Three fork joints in a leg exerciser each turn on a removable pin. The fork measures 14.6 mm over its two cheeks, with 6.6 mm between them and 6 mm reamed holes. The eye in the middle is 6 mm thick and has a dry bush of 6 mm bore. In the hardest place the joint carries 1,060 N across the pin while it swings slowly through about 50 degrees. The pin goes in from one side and is secured on the other by a DIN 6799 size 5 clip, 0.7 mm thick. Disinfectant reaches it, and 1,200 are needed a year.

Both cheeks support the pin, so each shear plane carries 530 N. Bending counts for more: 530 N times 3.8 mm is about 2 N m, which gives 97 MPa in a shank of 5.95 mm. Stainless 303 takes that, resists wiping down and turns quickly from bar.

The shank runs 0.05 mm under the bush's nominal bore. A head of 10 mm diameter and 2.5 mm height, sloped at its edge, stops the pin on one cheek. The clip's groove is 5 mm in diameter and starts 15 mm under the head. That leaves 0.4 mm beyond the fork, so the clip snaps in freely and does not squeeze the joint. The tip is tapered to find the three holes in line.

CAD program (build123d, mm):

```python
"""Pivot pin."""

from build123d import *

RUNNING = 0.05  # taken off each journal that runs in a bush
PIVOT_D = 6
FORK_W = 14.6
E_CLIP = (5, 0.7)  # DIN 6799
PIVOT_SHANK, PIVOT_CLIP = PIVOT_D - RUNNING, FORK_W + 0.4
PIVOT_PIN = [(6, 2.5), (10, 1.2), (10, 0), (PIVOT_SHANK, 0), (PIVOT_SHANK, -PIVOT_CLIP), (E_CLIP[0], -PIVOT_CLIP), (E_CLIP[0], -PIVOT_CLIP - 0.8),
             (PIVOT_SHANK, -PIVOT_CLIP - 0.8), (PIVOT_SHANK, -PIVOT_CLIP - 2), (PIVOT_D - 1, -PIVOT_CLIP - 2.5)]
profile = PIVOT_PIN

with BuildPart() as piece:
    with BuildSketch(Plane.XZ):
        Polygon((0, profile[0][1]), *[(d / 2, z) for d, z in profile], (0, profile[-1][1]), align=None)
    revolve(axis=Axis.Z)

result = piece.part
```
